This is the roof of a small servo, and its mounting. Measure in mm from the middle of the product's floor, x lengthwise, z up.

- Below, at z 10.9: a case section 40.7x20.8 with a gasket and a locating rim 38.2x18.4, 0.7 high. Four 2 mm screws rise on 35.2x15.5 to z 21.7.
- Output at (-11.35, 0): bearing 10 outside, z 20.9 to 23.9, up to 102 N. Above it a 6 mm shaft with a 0.8 O-ring in a 4.9 groove, z 24.5 to 25.6. The horn's spline starts at z 26.1.
- The shaft's lug (2.4 wide, radius 7.1, top z 20.6) points to -x. Stop it at 90° each way, against 0.70 N m.
- 1.5 mm pins at (4.15, 3.06), (-0.23, -2.27), (-3.13, 3.66), tops z 23.8, 24.4, 24.4. Their gears, radius under 5.8, end at z 22.35, 20.2, 18.3.
- The output's gear, radius under 7.3, fills z 11.8 to 15.5. The motor's tower at (10.5, 0), 17 across, rises to z 18.1, its screw heads to 19.4 and the motor's pinion to 22.35.
- Tray: 4.4 mm grommet holes on 49.6x10, face z 16.4.
- Label 10.4x16.

30,000 yearly; splashes.

The shape is a deep shell with ears, so I mould it in glass-filled PBT and part the mould at the underside of the ears. The core then forms the whole inside.

The ears are 2.5 thick, with R0.6 at their roots and a rib on top. Slots open the grommet holes to the tips.

The bearing sits on six crush ribs with crests at 9.98, nominally 0.02 tight. Moulding scatter of ±0.03 can leave it up to 0.02 loose, which is still a usual fit for an outer ring that stands still. Above it a lead-in guides the O-ring into a 6.2 hole.

Each stop is 1.6 thick and runs to the side wall. A curved wall and a 0.9 strut back it, because a bare tab would bend at its root.

The pins' seats are 1.54 with lead-ins, as the roof goes on blind. Half bosses reach down beside two of the pins. They leave 0.1 over those gears and clear the wheels above.

The posts have 1.6 pilot holes, in which the screws grip 5.5 mm. The label lies in a shallow recess.

The part in build123d (millimetres):

```python
"""Top case."""

import math
from build123d import *

LENGTH, WIDTH, CORNER = 40.8, 20.9, 1.4  # at the underside of the ears, where the case is widest
DRAFT = 0.6
SEAM_HIGH = 10.9
SEAM_BREAK = 0.12
ROOF, ROOF_EDGE = 24.9, 0.6
FRONT_EAVE, FRONT_RIDGE = 22.9, -8.4  # the roof falls to this height from this x
REAR_EAVE, REAR_RIDGE = 23.3, 11.5
PANEL_TOP, PANEL_FROM, PANEL_TO, PANEL_W, PANEL_CORNER, PANEL_CUT_R, PANEL_DRAFT = 25.4, -7.4, 18.3, 17.8, 1.0, 7.1, 5
PANEL_EDGE, PANEL_FOOT = 0.25, 0.25  # its rounded edge, and its blend into the roof
OUTPUT = (-11.35, 0)
CONE_TOP, CONE_D, CONE_ANGLE, CONE_EDGE = 25.6, 11.2, 32, 0.4
RING_TOP, RING_D = 25.8, 10.3
LABEL_X = 12.05
LABEL_L = 10.4
LABEL_W = 16
LABEL_CORNER = 0.5
LABEL_SUNK = 0.15
EAR_SPAN, EAR_W, EAR_LOW, EAR_TOP, EAR_CORNER, EAR_ROOT = 55, 18, 16.4, 18.9, 1.0, 0.6
MOUNT_PITCH, MOUNT_D, MOUNT_SLOT = (49.6, 10), 4.4, 2.5  # for standard servo grommets
RIB_SPAN, RIB_W, RIB_H = 50, 2, 0.9
WALL = 1.1
GEAR_ROOM = (38.3, 18.5)  # inside the top case, at the seam
RIB = 0.9
LEAD_IN = 0.3
SCREW_PITCH = (35.2, 15.5)
SCREW_L = 20
SCREW_SEAT = 1.7
SCREW_CLEAR = 2.2
SCREW_PILOT = 1.6
SCREW_GRIP = 5.5
POST_R = 1.9
CRUSH_RIBS, CRUSH_R, CRUSH_TIGHT, CRUSH_ROOM = 6, 0.8, 0.02, 0.16  # the bearings sit on ribs: number, radius, and on the diameter their grip and the room between them
MESHES = [(0.3, 10, 37, 0.07), (0.3, 10, 36, 0.06), (0.3, 10, 34, 0.06), (0.4, 10, 35, 0.04)]  # the backlash comes off the wheel's teeth
CENTRES = [m * (a + b) / 2 for m, a, b, backlash in MESHES]
MOTOR = (10.5, 0)
GEAR_3_BEARING, GEAR_2_BEARING = 24, -64  # direction from the output to gear 3, and from there to gear 2


def toward(start, angle, distance):
    return start[0] + distance * math.cos(math.radians(angle)), start[1] + distance * math.sin(math.radians(angle))


def heading(start, end):
    return math.degrees(math.atan2(end[1] - start[1], end[0] - start[0]))


GEAR_3 = toward(OUTPUT, GEAR_3_BEARING, CENTRES[3])
GEAR_2 = toward(GEAR_3, GEAR_2_BEARING, CENTRES[2])
SPAN = math.dist(GEAR_2, MOTOR)
GEAR_1 = toward(GEAR_2, heading(GEAR_2, MOTOR) + math.degrees(math.acos((CENTRES[1] ** 2 + SPAN ** 2 - CENTRES[0] ** 2) / (2 * CENTRES[1] * SPAN))), CENTRES[1])
OUTPUT_Z, OUTPUT_FACE = 11.8, 3.7
WHEEL_1_W, WHEEL_2_W, WHEEL_3_W, WHEEL_GAP = 1.5, 1.5, 2.4, 0.4
WHEEL_3_Z = OUTPUT_Z + OUTPUT_FACE + WHEEL_GAP
WHEEL_2_Z = WHEEL_3_Z + WHEEL_3_W + WHEEL_GAP
WHEEL_1_Z = WHEEL_2_Z + WHEEL_2_W + WHEEL_GAP
PINION_OVER, END_PLAY = 0.25, 0.1  # a pinion's tapered end stands out beyond its wheel; play at each end of gears 1 to 3
TRAIN_TOP = WHEEL_1_Z + WHEEL_1_W + PINION_OVER
ROOF_PAD = TRAIN_TOP + END_PLAY
PIN_D, PIN_LENGTHS, PIN_TOP = 1.5, (6.8, 11.8, 15.8), 24.4  # DIN 5402 needle rollers, for gears 1 to 3
PIN_PLAY = 0.04
SEAT_ROOM = 0.15
PIN_BOSS_D = 3.7
PILLAR_WAYS = (228, 148)  # gears 2 and 3 are held down by half bosses on these sides of their pins, clear of the wheels above
UPPER_Z = 20.9
OUTPUT_PLAY = 0.15
BEARING = (6, 10, 3)  # MR106ZZ: bore, outside, width
UPPER_SEAT = UPPER_Z + BEARING[2] + OUTPUT_PLAY
SHAFT_HOLE = 6.2
LUG_W = 2.4
STOP_Z, STOP_T, STOP_ARC = WHEEL_2_Z, 1.6, 50  # the top case's stops: underside, thickness, and the degrees of wall that back each
STRUT_Y, STRUT_ANGLE, STRUT_L = 6.1, 36, 7  # a strut runs from the back of each stop to the side wall
MOTOR_FACE = 17
PIN_FEET = (MOTOR_FACE, PIN_TOP - PIN_LENGTHS[1], PIN_TOP - PIN_LENGTHS[2])  # the first pin stands on the motor
LEAN = math.tan(math.radians(DRAFT))


def level(z):
    return Plane.XY.offset(z)


def drafted(sketch, height, angle=DRAFT):
    """A level sketch extruded up or down by height; it narrows on its way, or widens if the angle is negative."""
    way = (0, 0, math.copysign(1, height))
    prisms = []
    for outline in sketch.faces():
        with BuildPart() as prism:
            extrude(outline, abs(height), dir=way)
            draft([face for face in prism.faces() if abs(face.normal_at().Z) < 0.1], Plane(outline.center(), z_dir=way), angle)
        prisms.append(prism.part)
    return prisms


def inset(z):
    """How far the draft has drawn the case's outside in at this height."""
    return abs(z - EAR_LOW) * LEAN


def case_outline(z):
    with BuildSketch() as outline:
        RectangleRounded(LENGTH - 2 * inset(z), WIDTH - 2 * inset(z), CORNER - inset(z))
    return level(z) * outline.sketch


def corner_posts(post_r, reach=4):
    """Four posts round the screws, each run out into its corner."""
    x, y = (pitch / 2 + (reach - post_r) / 2 for pitch in SCREW_PITCH)
    with BuildSketch() as posts:
        with GridLocations(2 * x, 2 * y, 2, 2):
            RectangleRounded(reach + post_r, reach + post_r, post_r)
    return posts.sketch


def room_outline(size, post_r, smaller=0.0):
    """The inside of a case section, clear of the four screw posts."""
    with BuildSketch() as outline:
        Rectangle(size[0] - 2 * smaller, size[1] - 2 * smaller)
        add(corner_posts(post_r + smaller), mode=Mode.SUBTRACT)
    return outline.sketch


def turned(*corners, at=(0, 0)):
    """Half a section of (radius, z) corners, for a revolve about the upright axis through at."""
    with BuildSketch() as half:
        Polygon(*corners, align=None)
    return Pos(*at) * (Plane.XZ * half.sketch)


def upright(at):
    return Axis((*at, 0), (0, 0, 1))


def seat(d, floor, mouth, at, lead=LEAD_IN):
    """Half the section of a round seat with a lead-in at its mouth."""
    way = math.copysign(1, floor - mouth)
    return turned((0, mouth), (d / 2 + lead * 0.6, mouth), (d / 2, mouth + way * lead), (d / 2, floor), (0, floor), at=at)


def crush_ribs(crest_d, way):
    """Round ribs on a post (way -1) or in a bore (way 1) about the output, with their crests on this diameter."""
    with BuildSketch() as ribs:
        with Locations(OUTPUT):
            with PolarLocations(crest_d / 2 + way * CRUSH_R, CRUSH_RIBS):
                Circle(CRUSH_R)
    return ribs.sketch


def flatted(d, flat):
    """A circle with one flat, so far from its centre on +x."""
    with BuildSketch() as outline:
        Circle(d / 2)
        with Locations((flat, 0)):
            Rectangle(d, d, align=(Align.MIN, Align.CENTER), mode=Mode.SUBTRACT)
    return outline.sketch


def roof_section(under=0.0):
    """All that lies below the roof, seen from the side."""
    end = LENGTH / 2
    with BuildSketch() as side:
        Polygon((-end, 0), (end, 0), (end, REAR_EAVE - under), (REAR_RIDGE, ROOF - under), (FRONT_RIDGE, ROOF - under), (-end, FRONT_EAVE - under), align=None)
        fillet(side.vertices().group_by(Axis.Y)[-1], 10)
    return Plane.XZ * side.sketch


def panel_outline(smaller=0.0):
    with BuildSketch() as outline:
        with Locations(((PANEL_FROM + PANEL_TO) / 2, 0)):
            RectangleRounded(PANEL_TO - PANEL_FROM - 2 * smaller, PANEL_W - 2 * smaller, PANEL_CORNER)
        with Locations(OUTPUT):
            Circle(PANEL_CUT_R + smaller, mode=Mode.SUBTRACT)
        fillet(outline.vertices().group_by(Axis.X)[0].sort_by(Axis.Y)[1:3], 0.4)
    return outline.sketch


def gear_room():
    """The hollow of the top case."""
    with BuildPart() as room:
        add(drafted(level(SEAM_HIGH) * room_outline(GEAR_ROOM, POST_R), PANEL_TOP - WALL - 0.1 - SEAM_HIGH))
        with BuildPart(mode=Mode.INTERSECT):
            extrude(roof_section(WALL), WIDTH, both=True)
            add(drafted(level(PANEL_TOP) * panel_outline(WALL), FRONT_EAVE - WALL - PANEL_TOP, -2))
    return room.part


bore, outside, width = BEARING
with BuildPart() as case:
    # Shell: it parts at the underside of the ears
    add(drafted(case_outline(EAR_LOW), PANEL_TOP - EAR_LOW))
    extrude(roof_section(), WIDTH, both=True, mode=Mode.INTERSECT)
    fillet([e for e in case.edges() if e.bounding_box().min.Z > FRONT_EAVE - 0.5 and (abs(e.center().Y) > 1 or abs(e.center().X) > LENGTH / 2 - 1)], ROOF_EDGE)
    add(drafted(case_outline(EAR_LOW), SEAM_HIGH - EAR_LOW))
    chamfer(case.edges().group_by(Axis.Z)[0], SEAM_BREAK)
    # Ears, with their root fillets, ribs and slotted holes
    with BuildSketch(level(EAR_LOW), mode=Mode.PRIVATE) as ears:
        RectangleRounded(EAR_SPAN, EAR_W, EAR_CORNER)
    add(drafted(ears.sketch, EAR_TOP - EAR_LOW))
    with BuildSketch(Plane.XZ):
        for z, way in ((EAR_TOP, 1), (EAR_LOW, -1)):
            end = LENGTH / 2 - inset(z + way * EAR_ROOT) + EAR_ROOT
            with Locations((0, z + way * EAR_ROOT / 2)):
                Rectangle(2 * end, EAR_ROOT)
            with Locations((-end, z + way * EAR_ROOT), (end, z + way * EAR_ROOT)):
                Circle(EAR_ROOT, mode=Mode.SUBTRACT)
    extrude(amount=EAR_W / 2 - 0.05, both=True)
    with BuildSketch(level(EAR_TOP), mode=Mode.PRIVATE) as ribs:
        SlotOverall(RIB_SPAN, RIB_W)
    add(drafted(ribs.sketch, RIB_H, 2))
    with BuildSketch(level(EAR_LOW), mode=Mode.PRIVATE) as holes:
        with GridLocations(*MOUNT_PITCH, 2, 2):
            Circle(MOUNT_D / 2)
        with GridLocations(EAR_SPAN, MOUNT_PITCH[1], 2, 2):
            Rectangle(EAR_SPAN - MOUNT_PITCH[0], MOUNT_SLOT)
    add(drafted(holes.sketch, EAR_TOP - EAR_LOW, -DRAFT), mode=Mode.SUBTRACT)
    # Raised panel with the label's recess, and the boss round the output
    with BuildPart() as panel:
        add(drafted(level(PANEL_TOP) * panel_outline(), FRONT_EAVE - PANEL_TOP, -PANEL_DRAFT))
        fillet(panel.edges().group_by(Axis.Z)[-1], PANEL_EDGE)
    fillet([e for e in case.edges(Select.LAST) if e.center().X > PANEL_FROM - 1 and e.bounding_box().max.Z < ROOF + 0.01], PANEL_FOOT)
    with BuildSketch(level(PANEL_TOP)):
        with Locations((LABEL_X, 0)):
            RectangleRounded(LABEL_L + 0.2, LABEL_W + 0.2, LABEL_CORNER)
    extrude(amount=-LABEL_SUNK, mode=Mode.SUBTRACT)
    foot = FRONT_EAVE - 0.2
    with BuildPart() as cone:
        revolve(turned((0, foot), (CONE_D / 2 + (CONE_TOP - foot) * math.tan(math.radians(CONE_ANGLE)), foot), (CONE_D / 2, CONE_TOP),
                       (RING_D / 2, CONE_TOP), (RING_D / 2 - 0.03, RING_TOP), (0, RING_TOP), at=OUTPUT), upright(OUTPUT))
        fillet(cone.edges().filter_by(GeomType.CIRCLE).sort_by(SortBy.RADIUS)[-2], CONE_EDGE)
    add(gear_room(), mode=Mode.SUBTRACT)
    # Bearing boss, the stops with the walls and struts that back them, and the pins' bosses
    r = (outside + CRUSH_ROOM) / 2
    with BuildPart():
        with BuildSketch(level(UPPER_Z), mode=Mode.PRIVATE) as boss:
            with Locations(OUTPUT):
                Circle(r + WALL)
        add(drafted(boss.sketch, width, -DRAFT))
        face = LUG_W / 2 - (STOP_Z - OUTPUT_Z - OUTPUT_FACE) * LEAN
        with BuildSketch(level(STOP_Z), mode=Mode.PRIVATE) as stops:
            with Locations(OUTPUT):
                Circle(r + WALL - 0.1)
                for way in (-1, 1):
                    Polygon((0, 0), *[toward((0, 0), way * angle, outside) for angle in (0, 90 - STOP_ARC)][::way], align=None, mode=Mode.SUBTRACT)
            with Locations((OUTPUT[0] + face, 0)):
                Rectangle(outside, WIDTH, align=(Align.MAX, Align.CENTER), mode=Mode.SUBTRACT)
                Rectangle(STOP_T, GEAR_ROOM[1] + 0.6, align=(Align.MIN, Align.CENTER))
            with Locations(*[Location((OUTPUT[0] + face + STOP_T / 2, way * STRUT_Y), way * STRUT_ANGLE) for way in (-1, 1)]):
                Rectangle(STRUT_L, RIB, align=(Align.MIN, Align.CENTER))
            Rectangle(LENGTH, GEAR_ROOM[1] + 0.6, mode=Mode.INTERSECT)
            with Locations(OUTPUT):
                Circle(r + 0.15, mode=Mode.SUBTRACT)
        add(drafted(stops.sketch, ROOF - STOP_Z, -DRAFT))
        with BuildSketch(level(ROOF_PAD), mode=Mode.PRIVATE) as pads:
            with Locations(GEAR_1, GEAR_2, GEAR_3):
                Circle(PIN_BOSS_D / 2)
        add(drafted(pads.sketch, ROOF - ROOF_PAD, -DRAFT))
        for at, way, z in zip((GEAR_2, GEAR_3), PILLAR_WAYS, (WHEEL_2_Z + WHEEL_2_W + END_PLAY, WHEEL_3_Z + WHEEL_3_W + END_PLAY)):
            with BuildSketch(level(z), mode=Mode.PRIVATE) as pillar:
                with Locations(Location(at, way + 180)):
                    add(flatted(PIN_BOSS_D - 0.2, 0))
                with Locations(at):
                    Circle(PIN_D / 2 + LEAD_IN, mode=Mode.SUBTRACT)
            add(drafted(pillar.sketch, ROOF_PAD - z, -DRAFT))
        extrude(roof_section(0.2), WIDTH, both=True, mode=Mode.INTERSECT)
    # The bearing's seat with its crush ribs, the lead-in for the shaft's seal, and the pins' seats
    hole, relief = SHAFT_HOLE / 2, UPPER_SEAT + 0.1
    with BuildPart(mode=Mode.SUBTRACT):
        revolve(turned((0, UPPER_Z), (r + 0.02, UPPER_Z), (r - 0.02, UPPER_SEAT), (0, UPPER_SEAT), at=OUTPUT), upright(OUTPUT))
        extrude(level(UPPER_Z) * crush_ribs(outside - CRUSH_TIGHT, 1), UPPER_SEAT - UPPER_Z, mode=Mode.SUBTRACT)
        revolve(turned((0, UPPER_Z), (r + 0.1, UPPER_Z), (r - 0.25, UPPER_Z + 2 * LEAD_IN), (r - 0.75, UPPER_SEAT - 0.2), (r - 0.85, relief),
                       (hole + 0.2, relief), (hole, relief + LEAD_IN + 0.1), (hole, RING_TOP), (0, RING_TOP), at=OUTPUT), upright(OUTPUT))
    for at, foot, length in zip((GEAR_1, GEAR_2, GEAR_3), PIN_FEET, PIN_LENGTHS):
        revolve(seat(PIN_D + PIN_PLAY, foot + length + SEAT_ROOM, ROOF_PAD, at), upright(at), mode=Mode.SUBTRACT)
    # Stepped pilot holes of the case screws, which core the posts up to the roof
    tip = SCREW_SEAT + SCREW_L
    for place in GridLocations(*SCREW_PITCH, 2, 2).locations:
        at = (place.position.X, place.position.Y)
        end = (PANEL_TOP - 1 if at[0] > 0 else FRONT_EAVE + 0.5) - WALL
        revolve(turned((0, SEAM_HIGH), (SCREW_CLEAR / 2, SEAM_HIGH), (SCREW_CLEAR / 2 - 0.05, tip - SCREW_GRIP - 0.4), (SCREW_PILOT / 2 + 0.04, tip - SCREW_GRIP),
                       (SCREW_PILOT / 2 - 0.03, end - 0.3), (SCREW_PILOT / 4, end), (0, end), at=at), upright(at), mode=Mode.SUBTRACT)

result = case.part
```
